Height hold on a small quadcopter relies on a pressure sensor that stands on the flight board, close to four propellers. Gusts make its reading jump, and so does light through the roof's slots. Cover it so that slow pressure changes still get through.

With the board's top face as zero and the sensor's centre as the middle: the sensor is 2.5 x 2 mm and 0.95 mm high, with its port on top. Other parts leave a square of 6 mm free round it. The roof is more than 8 mm above the board. The cover may not load the sensor noticeably or block the port. Quantity is 200,000 a year, placed by hand.

Black open-cell foam keeps out both: air seeps through it, gusts and light don't. Pale foam would let light through. It is die cut from sheet, the cheapest way to make a flat block.

The pad is 4 mm square. That overhangs the sensor by 0.75 mm at two sides and 1 mm at the others, enough to close down round it, and it stays inside the free 6 mm square.

At 3 mm thick it still has about 2 mm of foam over the port when its edges are pressed down to the board. It stays well below the roof, so the roof doesn't squeeze it onto the sensor. The corners are rounded to 1 mm, so there is no sharp corner to lift.

Foam springs back, though: merely laid on, the pad would lift at its edges and come off in flight. So before it is placed, a line of tacky glue 0.5 mm wide is laid on the board round the sensor, under the overhang, and the pad's edges are pressed down into it. None may go on the sensor's top, where it could block the port. Held down like this, the foam over the sensor is squeezed by 0.95 mm, about a third, so the foam is a soft grade: one that takes some 5 kPa for that presses on the sensor's 5 mm² with about 0.025 N, the weight of 2.5 g. The same force pulls at the glue, some 5.5 mm² of it, with less than 5 kPa, a small part of what tacky glue bears.

The part in build123d (millimetres):

```python
"""Barometer pad. Soft black open-cell foam that keeps draughts and light from the sensor.

Drawn flat, as cut: z = 0 is its underside, which is laid on the sensor's top, 0.95 mm above the board.
Its edges are then pressed down into a line of tacky glue on the board round the sensor; none goes on the sensor's top.
"""

from build123d import *

PAD_WIDE = 4
PAD_HIGH = 3
PAD_R = 1

with BuildPart() as pad:
    with BuildSketch():
        RectangleRounded(PAD_WIDE, PAD_WIDE, PAD_R)
    extrude(amount=PAD_HIGH)

result = pad.part
```
